- Holds a circulator's two hose ports while nuts are tightened on them and hoses hang from them.
- Datum: centre of its flat mounting face on a steel wall, y pointing outward. A 0.38 mm earthing strip is clamped between face and wall.
- Two M4 clinch nuts in the wall, at x ±9. Their screws have 9 mm washers and must be reached from outside.
- Ports: two 316 hexagons, 17.46 mm across flats, axes at x ±27 and level with the nuts. They lie from y 20.6 to 28.6, each with one flat facing the middle.
- Load: 10 N down on each port, 65 mm out from the wall, plus spanner torque.
- Hot, damp air; 2,000 a year.

The inner flats are 36.5 mm apart, so a plain U fits between them. Its arms lie flat on the hexagons, to which they are furnace-brazed.

It is laser cut from 1.9 mm 304 and bent twice. The arms reach 28.6 mm, level with the hexagons' outer ends, so the whole 8 mm of each flat is used.

The bracket is 18 mm high. At an arm's root, 10 N × 65 mm = 650 N mm over a section modulus of 1.9 × 18² / 6 = 103 mm³ gives 6 MPa. The back is twisted between arm and screw, and sees more: 3 × 650 / (18 × 1.9²) = 30 MPa, still little for 304.

The spanner's torque is too much for the arms, which it twists. A light pull of 10 N m would give 3 × 10,000 / (18 × 1.9²) = 460 MPa, and 304 that is soft from the furnace yields in shear at about 120 MPa, or 2.6 N m. So the bracket can't hold the ports alone while nuts are tightened: a second spanner, a thin open-ended one of 11/16 in, holds the hexagon by two of its free flats, and the machine's instructions must say so.

One of those two flats always lies next to the arm. At the full 18 mm, the arm would stand 4 mm past the edges of its own 10.1 mm flat, and stop the jaw 2 mm short of the next flat's end. So the arms' outer 5 mm are cut down to the flat's width, and the jaws go right on. The hexagon backs the arm there, and its inner 3 mm still lie on the full height, so the sums above hold.

Two 4.5 mm holes at ±9 mm take the screws. The washers end at 13.5 mm, just inside the start of the bends at 14.5 mm, and the open front lets the key in.

The part in OpenSCAD (millimetres):

```openscad
// Port bracket.

$fn = 96;

SIDES = [1, -1];
PLATE = 1.9;
CLEAR = 4.5;  // M4
RISER_REAR = 74;
PORT_X = 27;
PORT_Y = 95;
PORT_AF = 17.462;
PORT_HEX_L = 8;
PORT_SCREW_X = 9;
STRIP = 0.38;
PORT_BRACKET_H = 18;
SPANNER_W = 5;  // room on the hexagons for a second spanner's jaws
PORT_BRACKET_Y = RISER_REAR + STRIP;

x = PORT_X - PORT_AF / 2;
reach = PORT_Y + PORT_HEX_L - PORT_BRACKET_Y;
bend = 2 * PLATE;  // outside radius; the inside radius is PLATE
flat = PORT_AF / sqrt(3);  // width of a hexagon's flat
eps = 0.01;

// The area within the bracket's outer face, moved in by inset, up to y = top.
module outline(inset, top) {
    hull() {
        for (s = SIDES)
            translate([s * (x - bend), bend])
                circle(r = bend - inset);
        translate([-x + inset, bend])
            square([2 * (x - inset), top - bend]);
    }
}

// The section of the bent sheet.
module folded() {
    difference() {
        outline(0, reach);
        outline(PLATE, reach + eps);
    }
}

difference() {
    linear_extrude(height = PORT_BRACKET_H, center = true)
        folded();
    for (s = SIDES)
        translate([s * PORT_SCREW_X, -eps, 0])
            rotate([-90, 0, 0])
                cylinder(d = CLEAR, h = PLATE + 2 * eps);
    for (s = SIDES)  // the arms' outer corners, clear of the spanner's jaws
        translate([0, reach, s * (flat + PORT_BRACKET_H) / 2])
            cube([2 * (x + eps), 2 * SPANNER_W, PORT_BRACKET_H], center = true);
}
```
